Leads pass up the middle of a robot's elbow reducer. This part shields them from gears and grease, and a seal runs on it.

Datum: lower face of the reducer's fixed carrier, z up, mm.
- Carrier: bore 40; four M4 tapped holes on a 56 circle at 45° in its lower face; O-ring 40x2 at the bore's lower mouth.
- A gear with a 43 bore spins round it up to z 98.
- Seal 40x52x7 in the upper arm, z 99 to 106, lip near 101, turning at up to 300°/s.
- That arm is lowered on from above, and is centred only for its last 12 mm.
- Two plastic liners, 35.08 across, are pressed in from the ends and cut to suit. Each has a 0.3 bead near its inner end; the beads lie 7 apart overall.
- Two of its screws are posts for a cable clamp.
- 400 a year.

The seal decides the material: its lip needs a hard, smooth track. C45 can be turned, induction hardened there and ground.

The outside is 39.96 mm, to slide into the carrier, and stays 1.5 mm clear of the spinning gear. The bore is 35 mm for the liners. A groove 36 mm across and 7.6 mm wide at mid-length takes both beads and still leaves 2 mm of wall.

The length matters for assembly. The tube ends at z 110, 4 mm past the seal. The lip therefore meets it only about 9 mm before the arm is home, when the arm is already centred. A longer tube could catch the lip off centre and fold it. The top 5 mm taper to 36.5 mm to open the lip gently.

Below, a flange 68 mm across and 5 mm thick takes the four screws and shuts the O-ring in.

The part in build123d (millimetres):

```python
"""Elbow tube. Heights are from the robot's floor: the carrier's lower face, z 0 in the brief, lies at 463 here."""

import math
from types import SimpleNamespace as Sizes
from build123d import *

STOCK = 3  # on machined faces of castings
CLEAR = {3: 3.4, 4: 4.5, 5: 5.5, 6: 6.6, 8: 9, 10: 11}
LEAD_IN = 0.8
PLAY = 0.04
BOSS_TOP = 468
BOSS_DECK = 450
TRAY_NECK_Z = 471
SERVO_750 = Sizes(frame=80, pilot=70, pcd=90, screw=6, ear=8, shaft=19, reach=35, key=(6, 6, 22), end_screw=6, stator=88, brake=0, encoder=24, oring=59, plug=16, torque=2.39)
ELBOW = Sizes(z=BOSS_TOP, neck=TRAY_NECK_Z, under=BOSS_DECK, flange=181, pilot=140, pcd=163, screw=6, dowel=6, spigot=80, carrier=116, race=131, carrier_pcd=100, carrier_screw=8, carrier_count=8,
              carrier_spot=17, carrier_start=22.5, ratio=36.57, flange_under=485, flange_top=501, top=520, pilot_end=524, floor=534, chamber=102, chamber_top=554, bearing=(50, 65, 7), bearing_top=561,
              seal=(40, 52, 7), lip=46, dome_top=572, seat=573, fill_y=43, motor=SERVO_750, offset=66, pocket=52, wheel=60, pinion=28, hub=32, wheel_z=(539, 551), tube=(40, 35), tube_pcd=56, drain=225,
              nose=36.5, post=20, bundle=27, liner=32)
SPIGOT_H = 5
TUBE_FLANGE, TUBE_OVER, TUBE_NOSE = 5, 4, 5  # the cable tube's flange, its height over the seal, and the length of its DIN 3760 nose
LINER_GROOVE = (7.6, 0.5)
CASE_SEAT_OVER = 0.05  # the seats of the reducers' h7 pilots are too wide for the boring head, and are milled this much over
GEAR_FLOAT = 0.5  # the centre gear's upper bearing slides in a seat that is so much deeper, so that the case screws never load its balls
ORING_RECESS = (4.8, 4.5)


def polar(r, angle, x=0, y=0):
    return (x + r * math.cos(math.radians(angle)), y + r * math.sin(math.radians(angle)))


def circle_of(pcd, count, start=0, x=0, y=0):
    return [polar(pcd / 2, start + k * 360 / count, x, y) for k in range(count)]


def spun(profile, x=0, y=0):
    """A closed profile of (radius, height), revolved about an upright axis."""
    with BuildPart() as body:
        with BuildSketch(Plane.XZ.shift_origin((x, 0, 0)).offset(-y)):
            Polygon(*profile, align=None)
        revolve(axis=Axis((x, y, 0), (0, 0, 1)))
    return body.part


def rods(d, z0, z1, at=((0, 0),), mode=Mode.ADD, d1=None):
    """Upright cylinders, or cones from d at z0 to d1 at z1, on the part that is being built."""
    ends = (d / 2, (d1 or d) / 2)[:: 1 if z1 > z0 else -1]
    with Locations(*[(x, y, (z0 + z1) / 2) for x, y in at]):
        Cone(*ends, abs(z1 - z0), mode=mode) if d1 else Cylinder(d / 2, abs(z1 - z0), mode=mode)


def bores(d, z0, z1, at=((0, 0),), d1=None):
    rods(d, z0, z1, at, Mode.SUBTRACT, d1)


def tube_screws(j):
    return circle_of(j.tube_pcd, 4, 45)


def gear_case_steps(j):
    """The bores under a joint's motor: diameter, mouth, end."""
    bearing_end, seal_top = j.bearing_top + GEAR_FLOAT, j.bearing_top + 1 + j.seal[2]
    return Sizes(flange=(j.flange + 2, j.neck, j.flange_top), oring=(j.pilot + ORING_RECESS[0], j.flange_top, j.flange_top + ORING_RECESS[1]),
                 pilot=(j.pilot + CASE_SEAT_OVER, j.flange_top + ORING_RECESS[1], j.pilot_end), bearing=(j.bearing[1], j.chamber_top, bearing_end),
                 relief=(j.bearing[1] - 5, bearing_end, j.bearing_top + 1), seal=(j.seal[1], j.bearing_top + 1, seal_top), lip=(j.lip, seal_top, j.seat + STOCK))


def tube_top(j):
    return gear_case_steps(j).seal[2] + TUBE_OVER


def tube_bottom(j):
    return j.z - SPIGOT_H - TUBE_FLANGE


def tube_groove(j):
    """Diameter, lower and upper edge."""
    (wide, deep), middle = LINER_GROOVE, (tube_bottom(j) + tube_top(j)) / 2
    return j.tube[1] + 2 * deep, middle - wide / 2, middle + wide / 2


def tube_profile(j):
    """The tube is so short that the reducer's pilot centres the link before the seal's lip comes to its nose."""
    outer, inner, low, top = (j.tube[0] - PLAY) / 2, j.tube[1] / 2, tube_bottom(j), tube_top(j)
    rim = j.tube_pcd / 2 + 6
    return Sizes(outside=[(j.nose / 2, top), (outer, top - TUBE_NOSE), (outer, low + TUBE_FLANGE), (rim, low + TUBE_FLANGE), (rim, low)], inside=[(inner + LEAD_IN, low), (inner, low + LEAD_IN), (inner, top - 0.3), (inner + 0.3, top)])


j = ELBOW

profile = tube_profile(j)
with BuildPart() as tube:
    add(spun(profile.outside + profile.inside))
    bores(*tube_groove(j))
    bores(CLEAR[4], tube_bottom(j), tube_bottom(j) + TUBE_FLANGE, tube_screws(j))

result = tube.part
```
